Insulation is needed for the straight part of a busway conductor that is clamped in a stack.

- Conductor: 55 x 5 with full round edges. It is straight to 318 mm each side of mid-length, where it bends.
- Housing ends: 300 from mid-length.
- Stack pitch: 6 mm. The neighbouring conductor brings insulation of equal thickness, with no air left between them.
- Beyond the sleeve, adhesive tape takes over: three passes, each 0.125 thick. It must overlap the sleeve outside the housing.
- Insulation voltage 1,000 V, impulse 8 kV; creepage through the overlap at least 14 mm.
- Conductor at 95 °C continuously and 185 °C for moments after a fault, with up to 7.4 bar on the flat faces.
- Quantity: 2,000 a year, in lengths that change by job.

A 5 mm bar at 6 mm pitch leaves 0.5 mm per face. I fill it with four turns of 0.125 mm class B polyester film, so a pinhole in one turn is covered by three others. The film is a sheet wound straight on the bar and heat-sealed at its last edge, which needs no tool for a given length.

The sheet can't follow a bend, so the inmost turn stops at 317 mm from the middle, 1 mm before the curve. If all turns ended there together, the tape would meet them at a butt, with only the film's thickness between copper and surface. I cut the sheet's ends in steps instead: the second turn ends at 309, the outer two at 301. Each tape pass starts on its own step. The path between the layers is then 16 mm long, over the 14 asked, and all of it lies outside the housing.

The part in CadQuery (millimetres):

```python
"""Neutral sleeve."""

import cadquery as cq

HOUSING_L = 600
BAR_W = 55
BAR_T = 5
TURN_T = 0.125  # a turn of class B polyester film, or a half-lapped pass of tape
FILM_TURNS = 4  # of a live bar's sleeve
SLEEVE_REACH = {"middle": 35, "outer": 22, "neutral": 17}  # of the inmost turn, beyond the housing's end and short of the first bend
TAPE_PASSES = 3  # one fewer than the sleeve's turns: that leaves room for the tape's laps where the bars still lie close
SCARF_STEP = 8  # between the ends of two turns. Two steps lie under the tape, outside the housing: 1000 V asks for 14 of creepage
END = HOUSING_L / 2
FILM_T = FILM_TURNS * TURN_T
SCARF_L = (TAPE_PASSES - 1) * SCARF_STEP
kind = "neutral"

steps = [((k + 1) * TURN_T, k * SCARF_STEP) for k in range(TAPE_PASSES - 1)] + [(FILM_T, SCARF_L)]
film = cq.Workplane("XZ")
for wall, setback in steps:
    film = film.slot2D(BAR_W + 2 * wall, BAR_T + 2 * wall).extrude(END + SLEEVE_REACH[kind] - setback, both=True)

bar = cq.Workplane("XZ").slot2D(BAR_W, BAR_T).extrude(END + SLEEVE_REACH[kind], both=True)

result = film.cut(bar)
```
